- Job: the fixed axle on which two suspension cranks of a tracked robot swing, beside the hull.
- Datum: outer face of the hull's side plate; distances run outward.
- Hull side: plate 7.94 mm thick with a 22.2 mm hole that has a flat 9.6 mm from its centre. The pin may be secured only from inside the hull, through an 11 mm hole in the wall behind.
- Cranks: two hubs in 20 mm bronze bushes fill the length from 27.6 to 144.4 mm, end play included. They must stay on while the outer plate is off.
- Outer plate: inner face at 163 mm, 4.76 mm thick, 16.2 mm hole. It is clamped to the pin from outside.
- Load: 2.4 kN upward at 86 mm, as a shock.
- Grit and water; 200 a year.

Held at one end only, this pin would put the whole bending moment on its foot, so I use the outer plate as a second support. The moment is then 2,400 × 86 × 79 / 165 = 99 N m, which is 127 MPa in a 20 mm pin. Turned 42CrMo4, zinc-plated, carries that.

The journal is 19.95 mm, for 0.05 mm of play in the bushes. Inboard of the cranks the shank grows to 26 mm, and its shoulder locates them. A circlip groove at 144.4 mm keeps them on.

A 38 mm foot is drawn against the hull plate by an M10 screw. The 22 mm spigot is 7.5 mm long, shorter than the plate, so the foot seats first. Its milled flat stops the pin turning with the screw.

The outer 16 mm spigot ends 0.5 mm inside the plate's face, so a cap on a second M10 screw clamps the plate to the shoulder.

CAD program (FreeCAD, mm):

```python
"""Crank pin. z = 0 is the spigot's end inside the hull plate, and z runs outward; the brief's datum is at z = 7.5."""

import FreeCAD as App
import Part
from FreeCAD import Vector

PITCH = {3: 0.5, 4: 0.7, 5: 0.8, 6: 1, 8: 1.25, 10: 1.5}  # ISO metric coarse
TAP_DRILL = {3: 2.5, 4: 3.3, 5: 4.2, 6: 5, 8: 6.8, 10: 8.5}
EDGE = 0.5  # lead-in on turned corners
RUN = 0.05  # play of a shaft in a bush
FLOAT = 0.2  # end play
BUSH_BORE, BUSH_FLANGE = 20, 3  # sintered bronze, ISO 2795
CIRCLIP_SLOT = 1.3
CIRCLIP_GROOVE = 19  # DIN 471
INNER_Y = 204
TRACK_Y = 290
SIDE_Y, SIDE_T = 367, 4.76
SPIGOT_D, SPIGOT_L, SPIGOT_FLAT, FOOT_D, FOOT_T, SHANK_D = 22, 7.5, 9.5, 38, 6, 26  # how a pin stands in the inner plate
CRANK_SPIGOT_D = 16
CRANK_T = 12.7
CRANK_Y = 42.5
Z = Vector(0, 0, 1)


def tapped(size, at, along, depth):
    """The cutter for a blind tapped hole."""
    d = TAP_DRILL[size]
    drilled = depth + 3 * PITCH[size]
    thread = Part.makeCylinder(size / 2, depth, at, along)
    drill = Part.makeCylinder(d / 2, drilled, at, along)
    tip = Part.makeCone(d / 2, 0, 0.3 * d, at + along * drilled, along)
    return thread.multiFuse([drill, tip]).removeSplitter()


CRANKS_HALF = CRANK_Y + CRANK_T + BUSH_FLANGE + FLOAT  # from the track's middle, over the bushes
PIN_D = BUSH_BORE - RUN
ROOT_Y = INNER_Y - SPIGOT_L

# Where the steps end along the pin
foot_end = SPIGOT_L + FOOT_T
shank_end = TRACK_Y - CRANKS_HALF - ROOT_Y
groove_start = TRACK_Y + CRANKS_HALF - ROOT_Y
groove_end = groove_start + CIRCLIP_SLOT
pin_end = SIDE_Y - ROOT_Y
length = SIDE_Y + SIDE_T - EDGE - ROOT_Y

# Radius and z along the steps, with a lead-in on every corner that stands out, but none at a clip's groove
contour = [
    (0, 0),
    (SPIGOT_D / 2 - EDGE, 0),
    (SPIGOT_D / 2, EDGE),
    (SPIGOT_D / 2, SPIGOT_L),
    (FOOT_D / 2 - EDGE, SPIGOT_L),
    (FOOT_D / 2, SPIGOT_L + EDGE),
    (FOOT_D / 2, foot_end - EDGE),
    (FOOT_D / 2 - EDGE, foot_end),
    (SHANK_D / 2, foot_end),
    (SHANK_D / 2, shank_end - EDGE),
    (SHANK_D / 2 - EDGE, shank_end),
    (PIN_D / 2, shank_end),
    (PIN_D / 2, groove_start),
    (CIRCLIP_GROOVE / 2, groove_start),
    (CIRCLIP_GROOVE / 2, groove_end),
    (PIN_D / 2, groove_end),
    (PIN_D / 2, pin_end - EDGE),
    (PIN_D / 2 - EDGE, pin_end),
    (CRANK_SPIGOT_D / 2, pin_end),
    (CRANK_SPIGOT_D / 2, length - EDGE),
    (CRANK_SPIGOT_D / 2 - EDGE, length),
    (0, length),
    (0, 0),
]
profile = Part.Face(Part.makePolygon([Vector(r, 0, z) for r, z in contour]))
pin = profile.revolve(Vector(0, 0, 0), Z, 360)

# A tapped hole in each end
pin = pin.cut(tapped(10, Vector(0, 0, 0), Z, 2.1 * 10))
pin = pin.cut(tapped(10, Vector(0, 0, length), -Z, 2.1 * 10))

spigot_flat = Part.makeBox(SPIGOT_D / 2, SPIGOT_D, SPIGOT_L, Vector(SPIGOT_FLAT, -SPIGOT_D / 2, 0))
pin = pin.cut(spigot_flat)

result = pin.removeSplitter()
Part.show(result)
```
